This end shield closes the front of a servo motor and bolts it to a machine: 130 mm square flange, four 9 mm holes on a 145 mm circle, pilot 82 h7 x 3. Depths run rearward from the flange face. It holds a 30 x 62 x 16 bearing from 7 to 23, loaded with 695 N, and a 48 x 7 shaft seal flush with the pilot's end. A clamp ring lies on the bearing's outer ring, with four M3 screws at radius 34, on the flange's two centrelines. The housing, with a 119 mm bore, starts at 14 and takes four M5 cap screws at (37, 56.3) and each quarter turn from there; the winding reaches forward to 17.4 between radii 41 and 53. IP65, 10,000 a year.

Seats, spigot, screw bosses and a hollow for the winding in one piece suit an A380 die casting, turned from both sides where it fits something.

The front wall is 4.5 mm thick outside the pilot, and eight ribs, 3.4 mm wide at the foot, tie the bearing hub to the rim. They end at depth 13, 4.4 mm short of the winding. The hub's wall is 4 mm round the bearing. Its end is faced to 22.85, so the outer ring stands 0.15 mm proud and the clamp ring presses on the bearing, not on the hub.

The corners are cored from behind to leave 7.5 mm under the mounting bolts' heads. Counterbores 6 mm deep sink the M5 heads 1 mm below the flange face. A 118.97 mm spigot, 5 mm long, centres the housing and carries an O-ring groove 2 mm wide and 1.15 deep.

CAD program (FreeCAD, mm):

```python
"""Front shield."""

import FreeCAD as App
import Part
from FreeCAD import Vector
from math import atan2, cos, degrees, hypot, radians, sin, sqrt, tan

STOCK = 0.5  # on cast faces that are machined
LEAD = 0.5  # lead-in chamfers
NOSE = 0.4  # inside corners of turned shoulders
CAST_R = 0.8  # inside corners of castings
SPIGOT_PLAY = 0.03
PITCH = {2: 0.4, 2.5: 0.45, 3: 0.5, 4: 0.7, 5: 0.8, 6: 1.0}
CLEAR = {2: 2.2, 3: 3.4, 4: 4.5, 5: 5.5}
DRILL_POINT = 140
GLAND_DEPTH = 1.15
GLAND_WIDTH = 2
FLANGE, FLANGE_R, FLANGE_Z, FLANGE_DRAFT = 130, 11, 14, 1.3
BOLT_CIRCLE, BOLT_HOLE = 145, 9
HEAD_SEAT_D, HEAD_SEAT_Z = 19, 7.5  # the ears are cored out round the mounting bolts
PILOT_D, PILOT_H = 82, 3
DISH_IN, DISH_STEP, DISH_OUT, DISH_DEPTH = 28, 34.5, 37.5, 1.2
TIE_X, TIE_Y, TIE_SEAT_D, TIE_SEAT_Z = 37, 56.3, 9.5, 6
SEAL_D, SEAL_W = 48, 7
SEAL_Z = SEAL_W - PILOT_H
SHOULDER_D = 44
FRONT_BEARING, FRONT_BEARING_Z = (30, 62, 16), 7  # 6206
COLLAR_Z = FRONT_BEARING_Z + FRONT_BEARING[2]
RETAINER_D = 76.5
RETAINER_CIRCLE_R = 34
RETAINER_BOSS_D, RETAINER_THREAD, RETAINER_NIP = 7, 8.5, 0.15  # the ring stands proud of the hub by the nip
FRONT_HUB_R, FRONT_HUB_Z, FRONT_WALL_Z = 35, COLLAR_Z - RETAINER_NIP, 4.5
RIBS, RIB_T = 8, 3.4
SPIGOT_L, SPIGOT_WALL = 5, 2.8
CORE_PIN, CORE_PIN_D = (38.3, 49), 3.4  # thins the corners beside the tie screws
POCKET_X, POCKET_Y, POCKET_W, POCKET_R = 61.3, (-29.5, 39), 2.8, 1.2  # cored in the joint face toward the housing
FRONT_BORE = 119

ORIGIN, AXIS = Vector(0, 0, 0), Vector(0, 0, 1)


def polar(r, angle):
    return r * cos(radians(angle)), r * sin(radians(angle))


def turned_by(point, angle):
    x, y = point
    c, s = polar(1, angle)
    return x * c - y * s, x * s + y * c


def lean(depth, draft):
    return depth * tan(radians(draft))


TIES = [turned_by((TIE_X, TIE_Y), a) for a in range(0, 360, 90)]
BOLTS = [polar(BOLT_CIRCLE / 2, a) for a in range(45, 360, 90)]
RETAINER_SCREWS = [polar(RETAINER_CIRCLE_R, a) for a in range(0, 360, 90)]


def line(start, end):
    return Part.LineSegment(start, end).toShape()


def bend(start, centre, end):
    """The shorter arc round a centre."""
    middle = centre + ((start - centre) + (end - centre)).normalize() * (start - centre).Length
    return Part.Arc(start, middle, end).toShape()


def outline(points, up=Vector(0, 1, 0), base=ORIGIN):
    """A closed wire through points; a third number rounds that corner."""
    corners = [base + Vector(p[0], 0, 0) + up * p[1] for p in points]
    bends = []
    for i, (p, corner) in enumerate(zip(points, corners)):
        radius = p[2] if len(p) > 2 else 0
        if radius:
            a = (corners[i - 1] - corner).normalize()
            b = (corners[(i + 1) % len(corners)] - corner).normalize()
            half = a.getAngle(b) / 2
            reach = radius / tan(half)
            centre = corner + (a + b).normalize() * (radius / sin(half))
            bends.append((corner + a * reach, centre, corner + b * reach))
        else:
            bends.append((corner, None, corner))
    edges = []
    for i, (start, centre, end) in enumerate(bends):
        edges.append(line(bends[i - 1][2], start))
        if centre is not None:
            edges.append(bend(start, centre, end))
    return Part.Wire(edges)


def turned(*points):
    """A round feature from its half section."""
    return Part.Face(outline(points, up=AXIS)).revolve(ORIGIN, AXIS, 360)


def band(inner, outer, z0, z1):
    return turned((inner, z0), (outer, z0), (outer, z1), (inner, z1))


def drafted_block(length, width, z, height, draft, radius=0):
    """A block up from z, narrowing by the draft."""
    sections = []
    for rise in (0, height):
        less = lean(rise, draft)
        x, y, r = length / 2 - less, width / 2 - less, max(radius - less, 0)
        sections.append(outline([(-x, -y, r), (x, -y, r), (x, y, r), (-x, y, r)], base=Vector(0, 0, z + rise)))
    return Part.makeLoft(sections, True, True)


def drafted_pins(radius, z, height, draft, points):
    """Round pins from z, up or down, narrowing by the draft."""
    length = abs(height)
    return [
        Part.makeCone(radius, radius - lean(length, draft), length, Vector(x, y, z), Vector(0, 0, height / length))
        for x, y in points
    ]


def blind_thread(d, depth):
    """A tapped hole down from z = 0, drilled three pitches deeper."""
    core, drilled = (d - PITCH[d]) / 2, depth + 3 * PITCH[d]
    return turned((0, 0), (d / 2, 0), (d / 2, -depth), (core, -depth), (core, -drilled), (0, -drilled - core / tan(radians(DRILL_POINT / 2))))


FRONT_SPIGOT_R = (FRONT_BORE - SPIGOT_PLAY) / 2
FRONT_GLAND_Z = FLANGE_Z + 1.5
PILOT_CUT = [(PILOT_D / 2 - 2 * LEAD, -PILOT_H - LEAD), (PILOT_D / 2, -PILOT_H + LEAD), (PILOT_D / 2, 0, NOSE), (FLANGE * 0.7, 0)]
SEAL_CUT = [(SEAL_D / 2 + 2 * LEAD, -PILOT_H - LEAD), (SEAL_D / 2, -PILOT_H + LEAD), (SEAL_D / 2, SEAL_Z, NOSE), (SHOULDER_D / 2 - 2, SEAL_Z)]
FRONT_SPIGOT_CUT = [(FRONT_SPIGOT_R - 2 * LEAD, FLANGE_Z + SPIGOT_L + LEAD), (FRONT_SPIGOT_R, FLANGE_Z + SPIGOT_L - LEAD), (FRONT_SPIGOT_R, FLANGE_Z, NOSE), (FLANGE * 0.7, FLANGE_Z)]
FRONT_HUB_CUT = [(FRONT_BEARING[1] / 2 - 1, FRONT_HUB_Z), (RETAINER_D / 2 + 1, FRONT_HUB_Z)]
FRONT_SEAT_CUT = [
    (FRONT_BEARING[1] / 2 + 2 * LEAD, FRONT_HUB_Z + LEAD), (FRONT_BEARING[1] / 2, FRONT_HUB_Z - LEAD),
    (FRONT_BEARING[1] / 2, FRONT_BEARING_Z, NOSE), (SHOULDER_D / 2, FRONT_BEARING_Z), (SHOULDER_D / 2, SEAL_Z - 1),
]


def pocket_section(low, high, side, r, corner, z):
    """The area between a circle and a straight side, with round corners."""
    y0, y1, x1 = low + corner, high - corner, side - corner
    c0 = Vector(sqrt((r + corner) ** 2 - y0**2), y0, 0)
    c1 = Vector(sqrt((r + corner) ** 2 - y1**2), y1, 0)
    touch0, touch1 = c0 * (r / (r + corner)), c1 * (r / (r + corner))
    wire = Part.Wire([
        bend(touch0, c0, Vector(c0.x, low, 0)),
        line(Vector(c0.x, low, 0), Vector(x1, low, 0)),
        bend(Vector(x1, low, 0), Vector(x1, y0, 0), Vector(side, y0, 0)),
        line(Vector(side, y0, 0), Vector(side, y1, 0)),
        bend(Vector(side, y1, 0), Vector(x1, y1, 0), Vector(x1, high, 0)),
        line(Vector(x1, high, 0), Vector(c1.x, high, 0)),
        bend(Vector(c1.x, high, 0), c1, touch1),
        bend(touch1, ORIGIN, touch0),
    ])
    return wire.translated(Vector(0, 0, z))


def joint_pockets(spigot, mouth_z, floor_z):
    """Two pockets between the spigot and the rim, which the housing's end covers."""
    r = spigot + 0.8
    start = sqrt(r**2 - (POCKET_X - POCKET_W) ** 2)
    pockets = []
    for low, high in ((POCKET_Y[0], -start), (start, POCKET_Y[1])):
        sections = [
            pocket_section(low + less, high - less, POCKET_X - less, r + less, POCKET_R - less, z)
            for z, less in ((mouth_z, 0), (floor_z, lean(abs(floor_z - mouth_z), 3.5)))
        ]
        pocket = Part.makeLoft(sections, True, True)
        pockets.append(pocket.makeFillet(0.5, [e for e in pocket.Edges if abs(e.CenterOfMass.z - floor_z) < 0.01]))
    return pockets


def off_rib(point):
    """Distance from the middle plane of the nearest rib."""
    angle = degrees(atan2(point.y, point.x)) % (360 / RIBS) - 180 / RIBS
    return abs(hypot(point.x, point.y) * sin(radians(angle)))


def front_shield_casting():
    hub, hub_z, rim, spigot_z = FRONT_HUB_R, FRONT_HUB_Z + STOCK, FRONT_BORE / 2 - SPIGOT_WALL, FLANGE_Z + SPIGOT_L
    seat, seal, neck = FRONT_BEARING[1] / 2 - 0.3, SEAL_D / 2 - 0.3, SHOULDER_D / 2 - 0.3
    pockets = joint_pockets(FRONT_BORE / 2, FLANGE_Z + STOCK, FRONT_WALL_Z)
    head_seat = turned((0, HEAD_SEAT_Z), (HEAD_SEAT_D / 2 - 0.45, HEAD_SEAT_Z, CAST_R), (HEAD_SEAT_D / 2, FLANGE_Z + STOCK), (0, FLANGE_Z + STOCK))
    casting = drafted_block(FLANGE, FLANGE, -STOCK, FLANGE_Z + 2 * STOCK, FLANGE_DRAFT, FLANGE_R)
    # Pilot, spigot and bearing hub
    casting = casting.fuse(turned((0, -PILOT_H), (PILOT_D / 2 + 0.3, -PILOT_H), (PILOT_D / 2 + STOCK, -STOCK, CAST_R), (rim, -STOCK), (rim, 0), (0, 0))).removeSplitter()
    casting = casting.fuse(turned((0, FLANGE_Z), (FRONT_BORE / 2 + 0.6, FLANGE_Z), (FRONT_BORE / 2 + 0.3, spigot_z), (hub + 2, spigot_z), (hub + 2, hub_z), (0, hub_z))).removeSplitter()
    # Room for the coil ends, and the stepped dish in the pilot's face
    casting = casting.cut(turned((hub, hub_z), (hub + 0.9, FRONT_WALL_Z, 1.5), (rim - 0.6, FRONT_WALL_Z, 1.5), (rim, spigot_z), (rim, hub_z)))
    casting = casting.cut(turned(
        (DISH_IN, -PILOT_H), (DISH_IN + 1, 2 * DISH_DEPTH - PILOT_H, 1), (DISH_STEP - 0.5, 2 * DISH_DEPTH - PILOT_H, 1), (DISH_STEP, DISH_DEPTH - PILOT_H),
        (DISH_OUT - 1, DISH_DEPTH - PILOT_H, 1), (DISH_OUT, -PILOT_H)))
    rib = drafted_block(rim - hub + 2, RIB_T, FRONT_WALL_Z - 1, FLANGE_Z - FRONT_WALL_Z, 3)
    rib = rib.translated(Vector((hub + rim) / 2, 0, 0))
    casting = casting.fuse([rib.rotated(ORIGIN, AXIS, (i + 0.5) * 360 / RIBS) for i in range(RIBS)]).removeSplitter()
    rib_feet = []
    for e in casting.Edges:
        c = e.CenterOfMass
        if FRONT_WALL_Z - 0.1 < c.z < FLANGE_Z - 1.1 and hub < hypot(c.x, c.y) < rim and off_rib(c) < RIB_T / 2:
            rib_feet.append(e)
    casting = casting.makeFillet(CAST_R, rib_feet)
    # Bosses for the retainer's screws
    casting = casting.fuse(drafted_pins(RETAINER_BOSS_D / 2, hub_z, FRONT_WALL_Z - 1 - hub_z, -1.5, RETAINER_SCREWS)).removeSplitter()
    # Cored seats and holes
    casting = casting.cut(turned(
        (0, -PILOT_H), (seal, -PILOT_H), (seal - 0.5, SEAL_Z - STOCK, CAST_R), (neck, SEAL_Z - STOCK), (neck - 0.3, FRONT_BEARING_Z + STOCK),
        (seat - 0.75, FRONT_BEARING_Z + STOCK, CAST_R), (seat, hub_z), (0, hub_z)))
    casting = casting.cut(drafted_pins(BOLT_HOLE / 2 - 0.25, FLANGE_Z + STOCK, -FLANGE_Z - 2 * STOCK, 2.5, BOLTS))
    casting = casting.cut([p.rotated(ORIGIN, AXIS, a) for a in range(0, 360, 90) for p in pockets])
    core_pins = [turned_by(CORE_PIN, a) for a in range(0, 360, 90)]
    casting = casting.cut(drafted_pins(CORE_PIN_D / 2, FLANGE_Z + STOCK, TIE_SEAT_Z - FLANGE_Z - STOCK, 3.5, core_pins))
    casting = casting.cut([head_seat.translated(Vector(x, y, 0)) for x, y in BOLTS])
    casting = casting.cut(drafted_pins(TIE_SEAT_D / 2 - 0.25, -STOCK, TIE_SEAT_Z, 4, TIES))
    casting = casting.cut(drafted_pins(CLEAR[5] / 2 - 0.25, FLANGE_Z + STOCK, TIE_SEAT_Z - FLANGE_Z - 2 * STOCK, 3.2, TIES))
    return casting


shield = front_shield_casting()
shield = shield.cut(turned(*PILOT_CUT, (PILOT_CUT[-1][0], PILOT_CUT[0][1])))
shield = shield.cut(turned(*SEAL_CUT, (SEAL_CUT[-1][0], SEAL_CUT[0][1])))
shield = shield.cut(turned(*FRONT_SPIGOT_CUT, (FRONT_SPIGOT_CUT[-1][0], FRONT_SPIGOT_CUT[0][1])))
shield = shield.cut(turned(*FRONT_SEAT_CUT, (0, FRONT_SEAT_CUT[-1][1]), (0, FRONT_SEAT_CUT[0][1])))
shield = shield.cut(band(FRONT_SPIGOT_R - GLAND_DEPTH, FRONT_BORE / 2, FRONT_GLAND_Z, FRONT_GLAND_Z + GLAND_WIDTH))
shield = shield.cut(band(0, FRONT_HUB_CUT[-1][0], FRONT_HUB_Z, FRONT_HUB_Z + 2 * STOCK))
thread = blind_thread(3, RETAINER_THREAD)
shield = shield.cut([thread.translated(Vector(x, y, FRONT_HUB_Z)) for x, y in RETAINER_SCREWS])
shield = shield.cut([Part.makeCylinder(BOLT_HOLE / 2, FLANGE_Z + 2, Vector(x, y, -1)) for x, y in BOLTS])
shield = shield.cut([Part.makeCylinder(TIE_SEAT_D / 2, TIE_SEAT_Z + 1, Vector(x, y, -1)) for x, y in TIES])
shield = shield.cut([Part.makeCylinder(CLEAR[5] / 2, FLANGE_Z + 2, Vector(x, y, -1)) for x, y in TIES])

result = shield
Part.show(result)
```
